Two jobs at the right end of a printer's moving beam: hang a cable chain, and give a belt's tension screw something to pull against.

Datum: the beam's underside, at its end face, on its centre line. Out is to the right.
- M3 threads in the underside, 6 mm in from the end and 12 to each side.
- Chain: its end bracket hangs with its top face 13.4 mm below the datum. M4 holes 8 and 18 mm out, 9 mm in front of the centre line. It pulls with about 5 N.
- Tension screw: M3, level, 7 mm below the datum on the centre line. It draws an idler's round foot outward against up to 100 N.
- That foot is 22 mm across, centred 20 mm in from the end, and shifts 2 mm each way. Keep clear.
- A window lies 33 mm out.
- Air up to 45 °C. 50 a year.

A chain seat, a screw abutment and two fixing ears in three different planes make an awkward milled part, but an easy one in PA12 powder.

A 4 mm wall stands just outside the beam's end. Two ears, each 8 mm wide and 4 thick, run back from it under the beam to the M3 threads. They lie outside the idler's foot and clear it by about 0.3 mm at its outermost setting.

The tension screw passes through the wall in a 3.4 mm hole, its head on a 7 mm boss. Its 100 N acts 5 mm below the ears' mid-plane, so they see 500 N mm. At the screw holes that is about 20 MPa in bending, and the direct thrust adds 3. Nylon creeps under such a load, so this joint should be tested warm.

The chain bolts under a 5 mm floor that reaches 24 mm out, 9 mm short of the window. A 2.5 mm rib along its front edge ties it to the wall.

The part in CadQuery (millimetres):

```python
"""Loom bracket. Under the beam's right end: the Y chain hangs from it, and the jack screw bears on it.

The origin is on the beam's underside and centre line, 182 mm in from its end face; x points out, y to the back, z up."""

import math
import cadquery as cq

BOTH = (-1, 1)
CLEAR = {3: 3.4, 4: 4.5, 5: 5.5, 6: 6.6, 8: 9, 12: 13}  # clearance holes
WIDTH = 430  # the printer's frame, across and deep
BAR = 30  # slotted profile 30 x 30, slot 8
MID = (WIDTH - BAR) / 2
Z_RAIL = 355
GUIDE_15 = dict(rail_w=15, rail_h=10, height=16, gap=4, width=32, length=42.1, along=20, across=25, thread=4)  # miniature rail 15
CHAIN_PITCH = 20
CHAIN_H = 15
CHAIN_HEADINGS = (30, 70, 110, 150)
CHAIN_RISE = CHAIN_PITCH * sum(math.sin(math.radians(heading)) for heading in CHAIN_HEADINGS)
CHAIN_HOLES = (6, 19)
Y_CHAIN = dict(width=36, lower=1, upper=5, screw=4, across=(-5, 5), hung=True, abreast=6, layers=1)
DECK_Z = 480
BEAM_TOP = DECK_Z - GUIDE_15["height"]
Y_CHAIN_AT = (MID - Y_CHAIN["across"][1], -20, Z_RAIL + BAR / 2)  # where the chain's loop begins, on a fixed bar of the printer's frame; measured from the frame's middle and the floor
BEAM_Y = 95
BEAM_T = 8
BEAM_Z = BEAM_TOP - BEAM_T
BEAM_ENDS = ((-190, -113), (116, 182))
JACK_DROP = 7
LOOM_BRACKET_SCREWS, LOOM_BRACKET_T, LOOM_BRACKET_FLOOR, JACK_BOSS = [(176, s * 12) for s in BOTH], 4, 5, 1

Y_CHAIN_SEAT = (
    Y_CHAIN_AT[0],
    Y_CHAIN_AT[1] + Y_CHAIN["upper"] * CHAIN_PITCH - BEAM_Y,
    Y_CHAIN_AT[2] + CHAIN_RISE + CHAIN_H - BEAM_Z,
)
Y_CHAIN_SCREWS = [(Y_CHAIN_SEAT[0] + across, Y_CHAIN_SEAT[1] + CHAIN_HOLES[0]) for across in Y_CHAIN["across"]]
JACK_SEAT = (BEAM_ENDS[1][1] + LOOM_BRACKET_T + JACK_BOSS, 0, -JACK_DROP)

wall, side, low = (BEAM_ENDS[1][1], BEAM_ENDS[1][1] + LOOM_BRACKET_T), LOOM_BRACKET_SCREWS[1][1] + 4, Y_CHAIN_SEAT[2]
out = Y_CHAIN_AT[0] + 11

lug_start = LOOM_BRACKET_SCREWS[0][0] - 4
lugs = (
    cq.Workplane("XY", origin=(lug_start, 0, -LOOM_BRACKET_T))
    .pushPoints([(0, y) for x, y in LOOM_BRACKET_SCREWS])
    .box(wall[1] - lug_start, 8, LOOM_BRACKET_T, centered=(False, True, False))
)
upright = cq.Workplane("XY", origin=(wall[0], 0, low)).box(
    LOOM_BRACKET_T, 2 * side, -low, centered=(False, True, False)
)
floor = cq.Workplane("XY", origin=(wall[0], -side, low)).box(
    out - wall[0], side - 4, LOOM_BRACKET_FLOOR, centered=False
)
rib = (
    cq.Workplane("XZ", origin=(0, -side, 0))
    .polyline([(wall[1], low), (out, low), (out, low + LOOM_BRACKET_FLOOR), (wall[1], 0)])
    .close()
    .extrude(-2.5)
)
jack_boss = cq.Workplane("YZ", origin=JACK_SEAT).circle(7 / 2).extrude(-JACK_BOSS)

jack_hole = cq.Workplane("YZ", origin=JACK_SEAT).circle(CLEAR[3] / 2).extrude(-(JACK_BOSS + LOOM_BRACKET_T))
beam_holes = cq.Workplane("XY").pushPoints(LOOM_BRACKET_SCREWS).circle(CLEAR[3] / 2).extrude(-LOOM_BRACKET_T)
chain_holes = (
    cq.Workplane("XY", origin=(0, 0, low))
    .pushPoints(Y_CHAIN_SCREWS)
    .circle(CLEAR[4] / 2)
    .extrude(LOOM_BRACKET_FLOOR)
)

result = (
    upright.union(lugs)
    .union(floor)
    .union(rib)
    .union(jack_boss)
    .cut(jack_hole)
    .cut(beam_holes)
    .cut(chain_holes)
)
```
